Under a vacuum pump's base, a 100 mm cavity has to be closed against outside air at 0.1 MPa, and the base stands on the tool's frame through the same part. Below the joint face, screw heads in the cavity reach down 3.8 mm, and a controller that starts 84 mm from the axis reaches down 8 mm; the face itself has a 3 mm O-ring in a groove from 104 to 112 mm diameter, six M5 threads on a 150 mm circle from 25°, and four M8 threads on 152 mm at 100, 160, 280 and 340°, whose screws come up from the frame and carry 6.1 kN each in a rotor crash. Bakeout is at 120 °C, and 1,200 are needed a year.

A plain disc does both jobs, sealing the cavity and standing on the frame. I turn it from 6061-T6 and drill it.

It is 10 mm thick at the rim, so the controller, 8 mm below the joint, stays 2 mm off the frame. The middle is recessed 5 mm over the 100 mm cavity and clears the screw heads by 1.2 mm. The remaining 5 mm floor is ample: even with a freely supported edge, air gives 1.24 × 0.1 × 50²/5² = 12 MPa.

The diameter is 166 mm. That leaves 1 mm to the controller and 2.5 mm of metal outside the 9 mm holes for the frame screws. Those screws clamp the solid rim between frame and base. The six M5 holes are countersunk, because heads standing proud would lift the pump off the frame. The face over the O-ring is flat, as the groove is in the base.

CAD program (CadQuery, mm):

```python
"""Cover."""

import cadquery as cq

CLEAR = {2: 2.4, 2.5: 2.9, 3: 3.4, 4: 4.5, 5: 5.5, 6: 6.6, 8: 9, 12: 13}
COVER_D, COVER_T, COVER_FLOOR, COVER_BOLTS = 166, 10, 5, (150, 6, 25)
CAVITY_D = 100
ANCHOR_BOLTS = [(152, 2, 100), (152, 2, 160)]  # four M8 from the machine's frame take the 1.85 kN m of a rotor crash

UNDERSIDE = cq.Plane(origin=(0, 0, 0), xDir=(1, 0, 0), normal=(0, 0, -1))


def circle_of(body, bolts):
    """Points of a bolt circle on the underside, where angles run the other way."""
    d, count, start = bolts
    return body.copyWorkplane(cq.Workplane(UNDERSIDE)).polarArray(d / 2, -start, 360, count)


cover = (
    cq.Workplane("XY")
    .circle(COVER_D / 2)
    .extrude(COVER_T)
    .faces("<Z")
    .edges()
    .chamfer(1)
)
cavity = cq.Workplane("XY", origin=(0, 0, COVER_FLOOR)).circle(CAVITY_D / 2).extrude(COVER_T - COVER_FLOOR)
cover = cover.cut(cavity)

cover = circle_of(cover, COVER_BOLTS).cskHole(CLEAR[5], 2 * 1.12 * 5, 90)
for bolts in ANCHOR_BOLTS:
    cover = circle_of(cover, bolts).hole(CLEAR[8])

result = cover
```
